Engine and rear axle of our vehicle ride in a swinging cradle with two side rails. Four upright posts stand on those rails, and I would like one design for all of them.

Height counts from the rail's top face, which is 40 mm wide. On the front pair lies a spring seat with its underside at 275 mm. The leaf spring's centre is 55 mm inboard of the post's centre and presses down with 8 kN at full bump. The rear pair carries the hitch beam between them and a tie to the front posts at the top, and may be equally tall. Nothing covers the rear posts' tops, but the rail's top has a 12 mm drain hole under the middle of each, and the rail's ends are open. Mud, water and vibration throughout. With five vehicles a year that is twenty posts.

The spring stands beside the post, so bending governs: 8 kN x 55 mm = 440 N m. A 40 x 40 x 2.5 box tube takes that with about 100 MPa, and the direct load adds some 20 MPa. S355 leaves a good margin for the welds at foot and top, where the stress is highest.

A 40 mm tube also matches the rail's width, so its side walls stand right over the rail's walls and the load does not dent the rail's top. The flat faces give beam and tie a square seat without coping, which a round tube would need.

Each post is a plain 275 mm length with two square saw cuts. The spring seat covers the front pair; the rear pair stays open at the top and drains through the holes in the rails, which must be kept clear of mud. The rear pair carries no spring, but a second size would save nothing.

The model, in build123d:

```python
"""Cradle post."""

from math import acos, sin, tan
from build123d import *

TUBE_CORNER = 1.5
LIGHT = (40, 40, 2.5)
CRADLE_Z = 250
LEAF_Z = 560
CUT = Mode.SUBTRACT
HOME = Location()


def spot(axis, u, v, w):
    """The point at w along the axis, and at u, v on the two other axes in the order x, y, z."""
    return Vector({"x": (w, u, v), "y": (u, w, v), "z": (u, v, w)}[axis])


def both(half):
    """An outline that is symmetric about u = 0, from its right half."""
    return [*half, *[(-u, *rest) for u, *rest in reversed(half) if u]]


def rounded(points, radii, closed=True):
    """Straight lines through the points, with an arc of the given radius in each corner."""
    stops = []
    for k, (p, r) in enumerate(zip(points, radii)):
        if not r or not closed and k in (0, len(points) - 1):
            stops.append((p, None, p))
            continue
        a, b = (points[k - 1] - p).normalized(), (points[(k + 1) % len(points)] - p).normalized()
        half = acos(a.dot(b)) / 2
        stops.append((p + a * (r / tan(half)), p + (a + b).normalized() * (r / sin(half) - r), p + b * (r / tan(half))))
    edges = []
    for k, (start, middle, end) in enumerate(stops):
        if middle is not None:
            edges.append(Edge.make_three_point_arc(start, middle, end))
        following = stops[(k + 1) % len(stops)][0]
        if (closed or k < len(stops) - 1) and (following - end).length > 1e-6:
            edges.append(Edge.make_line(end, following))
    return Wire(edges)


def sketch(axis, w, corners, r=0):
    """A face across the axis at w; a corner is (u, v), or (u, v, its own radius)."""
    return Face(rounded([spot(axis, c[0], c[1], w) for c in corners], [c[2] if len(c) > 2 else r for c in corners]))


def pad(axis, start, end, corners, r=0, mode=Mode.ADD, at=HOME):
    way = (at * Pos(spot(axis, 0, 0, end - start))).position - at.position
    extrude(at * sketch(axis, start, corners, r), way.length, way.normalized(), mode=mode)


def box_tube(axis, start, end, w, h, wall):
    for inset, mode in ((0, Mode.ADD), (wall, CUT)):
        pad(axis, start, end, both([(w / 2 - inset, inset - h / 2), (w / 2 - inset, h / 2 - inset)]), TUBE_CORNER * wall - inset, mode)


with BuildPart() as part:
    box_tube("z", 0, LEAF_Z - 10 - CRADLE_Z - 25, *LIGHT)

result = part.part
```
